A lift runs inside a tall mast that is open in front for assembly. This part closes the opening and keeps hands away from the chain.

- Datum: the mast's centreline, and the top of the cabinet through which the mast rises.
- The opening is 150 mm wide. The mast's front is flat for 102.5 mm to each side of the centreline and ends 1,973 mm above the datum.
- M5 nuts sit in the mast 87 mm to each side, at heights 45, 515, 985, 1,455 and 1,925 mm.
- Nothing else bears on it, but it mustn't rattle, and it is in full view.
- A mechanic takes it off with one hand tool.
- Indoors; 300 a year.

A flat sheet is enough, since the mast itself is stiff and flat on both sides of the opening. It is DC01, 1.2 mm thick, laser-cut in one run and powder coated, with no fold and no tool. At 198 × 1,968 mm it weighs about 3.7 kg, so one person can hold it while turning the screws.

The width overlaps the opening by 24 mm at each side and stays 3.5 mm inside the flat part of the mast. The lower edge stands 5 mm above the cabinet, so the cover comes off without touching it; the upper edge is level with the mast's top.

Ten holes of 5.5 mm match the nuts. They hold the long edges every 470 mm, which keeps thin sheet from drumming. The corners are rounded by 3 mm, because people pass close to them.

The model, in OpenSCAD:

```openscad
// Mast cover, seen from the front.
//
// y runs up from the floor; the top of the cabinet lies at y = 715.

$fn = 96;

clear_5 = 5.5;  // clearance hole for M5, ISO 273
sides = [-1, 1];  // left, right
hood_t = 1.2;
mast_top = 2688;
cover_z = 720;
cover_screw_y = 87;
cover_screw_zs = [760, 1230, 1700, 2170, 2640];
corner_r = 3;
eps = 0.01;

module holes(points, d) {
    for (p = points)
        translate([p[0], p[1], -eps])
            cylinder(d = d, h = hood_t + 2 * eps);
}

module window(x, y, w, h, r) {
    translate([x, y])
        offset(r = r)
            square([w - 2 * r, h - 2 * r], center = true);
}

difference() {
    linear_extrude(height = hood_t)
        window(0, (cover_z + mast_top) / 2, 2 * cover_screw_y + 24, mast_top - cover_z, corner_r);
    holes([for (s = sides, z = cover_screw_zs) [s * cover_screw_y, z]], clear_5);
}
```
